- One feeler of a toy ant; the same piece should serve left and right.
- Datum: centre of the hole's mouth in the head, "out" pointing away from the head, z up, mm.
- The hole is blind and 2 deep. In plan it is a drop: a circle of radius 0.65 at out -0.25 and one of 0.4 at out 0.5, joined by tangents. Its mouth flares by 10° and opens through the curved crown.
- Each hole is already turned to the feeler's direction.
- The mouth is 19.1 above the table, and the pack allows 30 in all.
- Reach: up to 20 out, clear of the table.
- Children flick it, pull it and drop the toy on it.
- 600,000 a year.

A feeler that gets flicked has to spring back, so it is TPU, injection moulded.

The stem repeats the hole's drop shape with 0.1 mm of play all round for glue. The drop shows which way round the stem goes, but doesn't shut out a wrong one: turned round and set against the hole's blunt end, the stem is only about 0.03 mm a side too wide, and soft TPU gives that much. Whoever glues it in must see that the feeler points away from the head. The stem stops on the hole's floor and stands 0.7 mm above the datum, in the flared mouth.

From there the feeler runs outward, 0.65 mm thick and about 0.8 wide for most of its length. It rises 0.9 mm, then droops to 4.1 mm below the mouth at 16.8 mm out, still 15 mm above the table. It curves in one upright plane and is symmetric about it. One piece therefore fits both sides, and the mould parts in that plane. The gate is on the stem's flat top, where a clipped stub clears the hole.

The model, in CadQuery:

```python
"""Antenna."""

import math
import cadquery as cq

LEAD_IN = 0.3
ANTENNA = [(-0.2, 0, 0.1, 0.7), (0.6, 0, 0.55, 0.75), (1.6, 0, 0.8, 0.75), (3.3, 0, 0.9, 0.65), (7.4, 0, 0.8, 0.65), (12.6, 0, -1.3, 0.65), (15, 0, -2.8, 0.65), (16.8, 0, -4.1, 0.4)]
ANTENNA_OVAL = 1.2
STEM, STEM_TOP = [(-0.25, 0.55), (0.5, 0.3)], 0.7  # out and radius of its ends: the drop's narrow end points outward; its flat top stands in the open mouth
HOLE_DEPTH = 2


def between(rows, at):
    """The row at `at`, on straight lines between rows that are sorted by their first value."""
    last = len(rows) - 1
    k = next((i for i in range(1, last) if at < rows[i][0]), last)
    share = (at - rows[k - 1][0]) / (rows[k][0] - rows[k - 1][0])
    return [a + (b - a) * share for a, b in zip(rows[k - 1], rows[k])]


def loop(points):
    """A smooth closed curve."""
    return cq.Wire.assembleEdges([cq.Edge.makeSpline(points, periodic=True, parameters=list(range(len(points) + 1)))])


def limb_path(stations):
    return cq.Edge.makeSpline([cq.Vector(*s[:3]) for s in stations])


def limb(stations, ovalness, step=1.0):
    """A slender tapering limb: oval sections, square to a curve through its stations."""
    path = limb_path(stations)
    run = [0]
    for a, b in zip(stations, stations[1:]):
        run.append(run[-1] + math.dist(a[:3], b[:3]))
    sizes = [(r / run[-1], s[3]) for r, s in zip(run, stations)]
    count, sections = round(path.Length() / step), []
    for t in (k / count for k in range(count + 1)):
        depth, at, way = between(sizes, t)[1], path.positionAt(t), path.tangentAt(t)
        across = way.cross(cq.Vector(0, 0, 1)).normalized() * (depth * ovalness / 2)
        up = across.cross(way).normalized() * (depth / 2)
        sections.append(loop([at + up * math.cos(a) + across * math.sin(a) for a in (k * math.tau / 8 for k in range(8))]))
    return cq.Workplane(obj=cq.Solid.makeLoft(sections))


def drop_plan(plane, ends):
    """Two circles of (x, radius), joined by their tangents."""
    (x0, r0), (x1, r1) = ends
    lean = math.asin((r0 - r1) / (x1 - x0))
    (ax, ay), (bx, by) = [(x + r * math.sin(lean), -r * math.cos(lean)) for x, r in ends]
    return (
        plane.moveTo(ax, ay)
        .lineTo(bx, by)
        .threePointArc((x1 + r1, 0), (bx, -by))
        .lineTo(ax, -ay)
        .threePointArc((x0 - r0, 0), (ax, ay))
        .close()
    )


feeler = limb(ANTENNA, ANTENNA_OVAL, 0.5)
antenna = (
    drop_plan(cq.Workplane("XY", origin=(0, 0, -HOLE_DEPTH)), STEM)
    .extrude(HOLE_DEPTH + STEM_TOP)
    .faces("<Z")
    .edges()
    .chamfer(LEAD_IN / 2)
    .union(feeler)
)

result = antenna
```
